The servo's output turns 90° each way and carries the horn. Heights are from the base of its lower bearing.

- Lower bearing 5 × 9 × 3, inner ring fixed; upper bearing 6 × 10 × 3 from 9.4, outer ring fixed
- Under the upper one, a wave washer 6.1 × 7.6, 0.2 high when fitted
- Driving pinion at 11 mm: 11 teeth, module 0.5, 20°, shift +0.4, from 2.0 to 6.4; ratio 3:1
- Wheel of 15.2 on that same axis, from 6.4 to 8.7; another, 15.9, below −0.2
- Horn from 14.2 to 17.4: 23 teeth, 5.9 across, M3 screw
- Sensor coupler 4.88 × 2.1 from 3.2, key 1.45 wide to radius 3.0
- Stop pin 2 × 5 at radius 5.9, top at 8.3, in line with the key

Stall: 0.84 N·m, with 42 N sideways on the horn. 50,000 a year.

Wheel, shaft and spline in one piece leave no joint to slip. Free-cutting brass suits so much turning; the wheel is hobbed and the keyway broached. The spline is cut in the same chucking as the journal, so the horn runs true.

The wheel has 33 teeth, 4.0 mm thick. Its hub slips over the lower bearing with a 9.0 mm seat, and the 5.99 mm journal slips into the upper one, so neither is pressed through its balls. Both seating corners are R0.1, for the ring and the washer to lie flat. Above the wheel the shaft is 6.0 mm, 0.38 clear of the neighbouring wheel. A 6.6 mm collar carries the wave washer.

The shaft's weakest section is the 5.2 mm groove where the spline ends, round the M3 hole: 0.84 N·m twists it to 34 MPa. The wheel's teeth bear more. Stall puts 102 N on them; if one tooth takes it all at its tip, 0.88 mm above a root 0.87 thick and 3.9 wide in mesh, it bends to about 180 MPa. Half-hard bar, which yields near 310 MPa, holds that.

The stop pin is sunk 2.6 mm, pressed by 0.02. The coupler's socket is 0.3 mm deeper than the coupler, for chips.

The part in FreeCAD (millimetres):

```python
"""Output gear."""

import FreeCAD as App
import Part
from FreeCAD import Vector
from math import acos, cos, degrees, pi, radians, sin, tan


class Gear:
    def __init__(self, module, teeth, shift, backlash=0.015):
        self.module = module
        self.teeth = teeth
        self.shift = shift
        self.backlash = backlash


PRESSURE_ANGLE = 20
OUTPUT_WHEEL = Gear(0.5, 33, -0.4, backlash=0.025)


def tip_r(gear):
    return gear.module * (gear.teeth / 2 + 1 + gear.shift)


def root_r(gear):
    return tip_r(gear) - 2.25 * gear.module


PIN_PRESS = 0.02
LEAD_IN = 0.15
LOWER_BEARING = (5, 9, 3)
LOWER_BEARING_Z, UPPER_BEARING_Z = 25.7, 35.1
LOWER_SEAT_D = LOWER_BEARING[1]  # H7 in brass: the output gear slips over the bearing by hand
SHOULDER_R = 0.1  # at most, in the two corners where the lower bearing and the wave washer seat
HUB_Z, HUB_D = 26.1, 10.8
OUTPUT_WHEEL_Z, OUTPUT_WHEEL_T = 27.6, 4.0
COLLAR_D, COLLAR_T, JOURNAL_D = 6.6, 0.5, 5.99
WAVE_FITTED = 0.2
COLLAR_Z = UPPER_BEARING_Z - WAVE_FITTED
SHAFT_NECK_D = 6.0  # under the collar, where the third wheel passes
SPLINE_TEETH, SPLINE_D, SPLINE_ROOT_D, SPLINE_ANGLE, SPLINE_ROOT_W = 23, 5.9, 5.3, 90, 0.04  # 23T servo horn spline, a V serration
SPLINE_Z, SPLINE_TOP_Z, SPLINE_CHAMFER = 39.9, 43.1, 0.55
RUNOUT_D, RUNOUT_L = 5.2, 0.5  # the groove in which the serration ends
HORN_SCREW_D, HORN_CORE_D, HORN_SINK_D = 3.0, 2.5, 3.8  # M3 horn screw
HORN_THREAD_L, HORN_HOLE_L = 5.5, 7.5
RELIEF_D, RELIEF_L = 8.0, 0.2  # clears the lower bearing's inner ring
SOCKET_D = 4.8
COUPLER_L = 2.1
CHIP_ROOM = 0.3
KEY_W = 1.5
KEY_R = 3.2
COUPLER_Z = LOWER_BEARING_Z + LOWER_BEARING[2] + RELIEF_L
STOP_PIN_D = 2.0
STOP_PIN_R = 5.9
STOP_PIN_SUNK = 2.6


def polygon(points):
    return Part.Face(Part.makePolygon(points + points[:1]))


def turned(*points):
    """A round piece, from the (radius, height) points of half its section."""
    half = polygon([Vector(r, 0, z) for r, z in points])
    return half.revolve(Vector(0, 0, 0), Vector(0, 0, 1), 360)


def teeth(gear):
    """The outline of an involute spur gear, with a tooth on +x."""
    m, z, angle = gear.module, gear.teeth, radians(PRESSURE_ANGLE)
    tip, root, base = tip_r(gear), root_r(gear), m * z / 2 * cos(angle)
    start = max(root + m / 2, base)

    def involute(a):
        return tan(a) - a

    def half_angle(r):
        on_pitch = (pi / 2 + 2 * gear.shift * tan(angle) - gear.backlash / m) / z
        return on_pitch + involute(angle) - involute(acos(min(base / r, 1)))

    def at(r, a):
        return Vector(r * cos(a), r * sin(a), 0)

    flank = (start, (start + tip) / 2, tip)
    arcs = []
    for middle in (2 * pi * k / z for k in range(z)):
        arcs.append(Part.Arc(*[at(r, middle - half_angle(r)) for r in flank]))
        arcs.append(Part.Arc(*[at(tip, middle + k * half_angle(tip)) for k in (-1, 0, 1)]))
        arcs.append(Part.Arc(*[at(r, middle + half_angle(r)) for r in reversed(flank)]))
        arcs.append(Part.Arc(at(start, middle + half_angle(start)), at(root, middle + pi / z), at(start, middle + 2 * pi / z - half_angle(start))))
    return Part.Face(Part.Wire([arc.toShape() for arc in arcs]))


def serration():
    """The corners of the horn spline's V grooves, whose flanks run on just past the tips."""
    depth = (SPLINE_D - SPLINE_ROOT_D) / 2 + 0.03
    root, mouth = SPLINE_ROOT_W / 2, SPLINE_ROOT_W / 2 + depth * tan(radians(SPLINE_ANGLE / 2))
    groove = [Vector(SPLINE_ROOT_D / 2 + x, y, 0) for x, y in ((depth, -mouth), (0, -root), (0, root), (depth, mouth))]
    return [App.Rotation(Vector(0, 0, 1), 360 * k / SPLINE_TEETH).multVec(corner) for k in range(SPLINE_TEETH) for corner in groove]


def make_output_gear():
    """z = 0 is the face of its hub, 0.4 above the lower bearing's base; the _Z constants count from the underside of the servo's case."""
    wheel, collar, spline, top = (z - HUB_Z for z in (OUTPUT_WHEEL_Z, COLLAR_Z, SPLINE_Z, SPLINE_TOP_Z))
    wheel_top, runout, socket, seat_r = wheel + OUTPUT_WHEEL_T, spline - RUNOUT_L, COUPLER_Z - HUB_Z, LOWER_SEAT_D / 2
    seat, floor = socket - RELIEF_L, socket + COUPLER_L + CHIP_ROOM

    gear = turned((0, 0), (HUB_D / 2 - LEAD_IN, 0), (HUB_D / 2, LEAD_IN), (HUB_D / 2, wheel_top), (SHAFT_NECK_D / 2, wheel_top),
                  (SHAFT_NECK_D / 2, collar - COLLAR_T), (COLLAR_D / 2, collar - COLLAR_T), (COLLAR_D / 2, collar),
                  (JOURNAL_D / 2, collar), (JOURNAL_D / 2, runout - 0.2), (SPLINE_D / 2, runout), (RUNOUT_D / 2, runout), (RUNOUT_D / 2, spline),
                  (SPLINE_D / 2, spline), (SPLINE_D / 2, top - 1.5 * SPLINE_CHAMFER), (SPLINE_D / 2 - SPLINE_CHAMFER, top), (0, top))
    rim = teeth(OUTPUT_WHEEL).translated(Vector(0, 0, wheel)).extrude(Vector(0, 0, OUTPUT_WHEEL_T))
    gear = gear.fuse(rim).removeSplitter()

    splined = polygon(serration()).translated(Vector(0, 0, spline)).extrude(Vector(0, 0, top - spline))
    gear = gear.cut(Part.makeCylinder(SPLINE_D, top - spline, Vector(0, 0, spline)).cut(splined))

    gear = gear.cut(turned((0, 0), (seat_r + LEAD_IN, 0), (seat_r, LEAD_IN), (seat_r, seat), (RELIEF_D / 2, seat), (RELIEF_D / 2, socket),
                           (SOCKET_D / 2, socket), (SOCKET_D / 2, floor), (0, floor)))
    gear = gear.removeSplitter()
    corners = [e for e in gear.Edges if isinstance(e.Curve, Part.Circle) for r, z in ((seat_r, seat), (JOURNAL_D / 2, collar))
               if abs(e.Curve.Radius - r) + abs(e.Curve.Center.z - z) < 0.001]
    gear = gear.makeFillet(SHOULDER_R, corners)

    # keyway for the coupler
    gear = gear.cut(Part.makeBox(KEY_R, KEY_W, COUPLER_L, Vector(0, -KEY_W / 2, socket)))

    point = HORN_CORE_D / 2 / tan(radians(59))
    gear = gear.cut(turned((0, top), (HORN_SINK_D / 2, top), (HORN_SCREW_D / 2, top - (HORN_SINK_D - HORN_SCREW_D) / 2), (HORN_SCREW_D / 2, top - HORN_THREAD_L),
                           (HORN_CORE_D / 2, top - HORN_THREAD_L), (HORN_CORE_D / 2, top - HORN_HOLE_L), (0, top - HORN_HOLE_L - point)))

    # for the stop pin
    pin_hole_l = STOP_PIN_SUNK + CHIP_ROOM
    gear = gear.cut(Part.makeCylinder((STOP_PIN_D - PIN_PRESS) / 2, pin_hole_l, Vector(STOP_PIN_R, 0, wheel_top - pin_hole_l)))
    return gear.removeSplitter()


result = make_output_gear()
Part.show(result)
```
